- Covers the level head of a chip conveyor, where a belt turns over and drops its chips. It keeps hands out and splashes in.
- Datum: the corner where the casing's side flanges turn level. x runs toward the discharge, y from the centre plane, z up from the flanges' top faces.
- Flanges: y = 184 to 214 on both sides, x = 0 to 554, with M8 nuts beneath at x = 54, 284 and 514, y = ±199.
- Rear: a cover of hat section comes up at 60° to the same corner, 368 wide outside and 100 high, with its end mitred. The two become one hood.
- Front: a flat end plate, inner face at x = 556, top at z = 100.
- Below: the belt's plates pass at z = -28. Allow 120 mm above them for tangled chips.
- The hood is lifted off when the belt is replaced. Wet with water-based coolant.
- 150 a year.

The hood has to close the head over tall nests of chips and still lift off as one piece. At 150 a year a laser-cut, folded blank of 2 mm S235 needs no tooling.

- **Section:** four folds make a hat 368 wide and 100 high, which continues the sloping cover. Its inside is 98 above the flanges, so chips have 126 mm over the belt's plates. The upright sides also stiffen the thin top.
- **Rear end:** the covers meet at 60°, so each side is cut at half of that, 30° from upright. The top therefore reaches 55 mm further back than the flanges. Top and flanges are cut square.
- **Front end:** it is cut square and butts against the end plate for welding.
- **Fixing:** the 30 mm flanges lie on the casing's flanges. Six 10 mm holes give each M8 bolt 1 mm of play all round, because welding the hood together shifts them a little.

It is painted against the coolant.

The part in CadQuery (millimetres):

```python
"""Hood top."""

import math
import cadquery as cq

LENGTH, HALF = 4064, 184
ANGLE = 60
SIN, COS = math.sin(math.radians(ANGLE)), math.cos(math.radians(ANGLE))
MITRE = math.tan(math.radians(ANGLE / 2))
FOOT_X = 2888  # where the incline's underside meets the floor
DEPTH, COVER_H, COVER_T = 168, 100, 2
FLANGE_Z = 1407
FLANGE_W = 30
FLANGE_Y = HALF + FLANGE_W / 2
HOOD_BOLTS = (3560, 3790, 4020)
CLEAR_M8 = 9
SIDES = (-1, 1)


def slope(s, n):
    """x and z of a point of the incline."""
    return FOOT_X + s * COS - n * SIN, s * SIN + n * COS


def level(n, z):
    """The point at height z that lies n inside the incline's underside."""
    return slope((z - n * COS) / SIN, n)


KNEE_X = level(DEPTH, FLANGE_Z)[0]

start = 0
end = LENGTH - COVER_T - KNEE_X
bolts = [x - KNEE_X for x in HOOD_BOLTS]
start_lean = -MITRE

edge, side, bend = HALF + FLANGE_W, HALF - COVER_T, 2 * COVER_T
top = start + start_lean * (COVER_H - bend)

# Half of the bent sheet, mirrored to the full hat section
cover = (
    cq.Workplane("YZ", origin=(start - COVER_H, 0, 0))
    .moveTo(0, COVER_H - COVER_T)
    .lineTo(side - COVER_T, COVER_H - COVER_T)
    .tangentArcPoint((COVER_T, -COVER_T))
    .lineTo(side, bend)
    .tangentArcPoint((bend, -bend))
    .lineTo(edge, 0)
    .lineTo(edge, COVER_T)
    .lineTo(side + bend, COVER_T)
    .tangentArcPoint((-COVER_T, COVER_T))
    .lineTo(HALF, COVER_H - bend)
    .tangentArcPoint((-bend, bend))
    .lineTo(0, COVER_H)
    .close()
    .extrude(end - start + 2 * COVER_H)
    .mirror("XZ", union=True)
)

# Square end, and a mitred start with straight steps at the bends
side_view = (
    cq.Workplane("XZ")
    .polyline([
        (end, 0),
        (end, COVER_H),
        (top, COVER_H),
        (top, COVER_H - bend),
        (start + start_lean * bend, bend),
        (start, bend),
        (start, 0),
    ])
    .close()
    .extrude(edge, both=True)
)

holes = (
    cq.Workplane("XY")
    .pushPoints([(x, s * FLANGE_Y) for x in bolts for s in SIDES])
    .circle(CLEAR_M8 / 2 + 0.5)
    .extrude(COVER_H, both=True)
)

result = cover.intersect(side_view).cut(holes)
```
